Nylon skin covers on an underwater vehicle need holding down at the ends of its pressure tube. There are 12 places on each vehicle, so 240 pieces a year.

At each place the hull's outer radius is 125 mm. The cover has a pocket whose floor lies at radius 120.5, with 4 mm of nylon under it, resting on an aluminium ring. The ring has two M4 threads, 9° either side of the pocket's middle, and the cover has clearance holes over them. The pocket can be up to 40 mm wide along the hull and 36° long around it.

When the vehicle is hoisted with its bays full, about 12 kg of water hangs in a pair of covers, and the two lowest places may take it all: 60 N each. Nothing may stand out of the skin, as lines run over it. The part is taken off often, on a wet deck.

Sixty newtons is little for two M4 screws; what matters is spreading their grip over nylon and staying below the skin. A curved plate does both. It is 34 mm wide and 31° long, about 67 mm round the outside, and 4 mm thick. From the pocket's floor at 120.5 it reaches radius 124.5, half a millimetre under the skin.

The thickness also suits the screws: a sunk M4 head takes about 2.4 mm of it, and the other 1.6 mm stays as a straight hole.

Aluminium 5052-H32 bends without cracking and stands up to sea water. The blank is laser-cut, pressed to its curve between two shaped blocks, as rolls would leave the ends of so short a piece flat, and only then drilled and countersunk, so that the holes point at the hull's axis and aren't stretched by bending. Tumbling takes off the sharp edges before anodising. All 12 places take the same piece.

The part in FreeCAD (millimetres):

```python
"""Clamp plate."""

import FreeCAD as App
import Part
from FreeCAD import Vector

PLATE_W = 34
PLATE_T = 4
PLATE_R = 120.5
PLATE_ARC = 31
PLATE_SCREW_ANGLE = 9
CLEAR = {2.5: 2.9, 3: 3.4, 4: 4.5, 5: 5.5, 6: 6.6}
SUNK_HEAD, SUNK = 2.24, 0.2  # a countersunk head in diameters, and how far it lies under the plate's outer face

ORIGIN = Vector(0, 0, 0)
AXIS = Vector(0, 0, 1)


def sunk_d(d):
    return SUNK_HEAD * d + 2 * SUNK


def countersunk(d, depth, r):
    """The cutter for a screw on the x axis, with its head at radius r."""
    inward = Vector(-1, 0, 0)
    hole = Part.makeCylinder(CLEAR[d] / 2, depth, Vector(r, 0, 0), inward)
    # the 90 degree cone runs on 1 mm past the outer face
    head_r = sunk_d(d) / 2 + 1
    head = Part.makeCone(head_r, 0, head_r, Vector(r + 1, 0, 0), inward)
    return hole.fuse(head)


outer = PLATE_R + PLATE_T
profile = Part.Face(Part.makePolygon([
    Vector(PLATE_R, 0, -PLATE_W / 2),
    Vector(outer, 0, -PLATE_W / 2),
    Vector(outer, 0, PLATE_W / 2),
    Vector(PLATE_R, 0, PLATE_W / 2),
    Vector(PLATE_R, 0, -PLATE_W / 2),
]))
plate = profile.revolve(ORIGIN, AXIS, PLATE_ARC).rotated(ORIGIN, AXIS, -PLATE_ARC / 2)

screw = countersunk(4, 6, outer)
for angle in (-PLATE_SCREW_ANGLE, PLATE_SCREW_ANGLE):
    plate = plate.cut(screw.rotated(ORIGIN, AXIS, angle))

result = plate
Part.show(result)
```
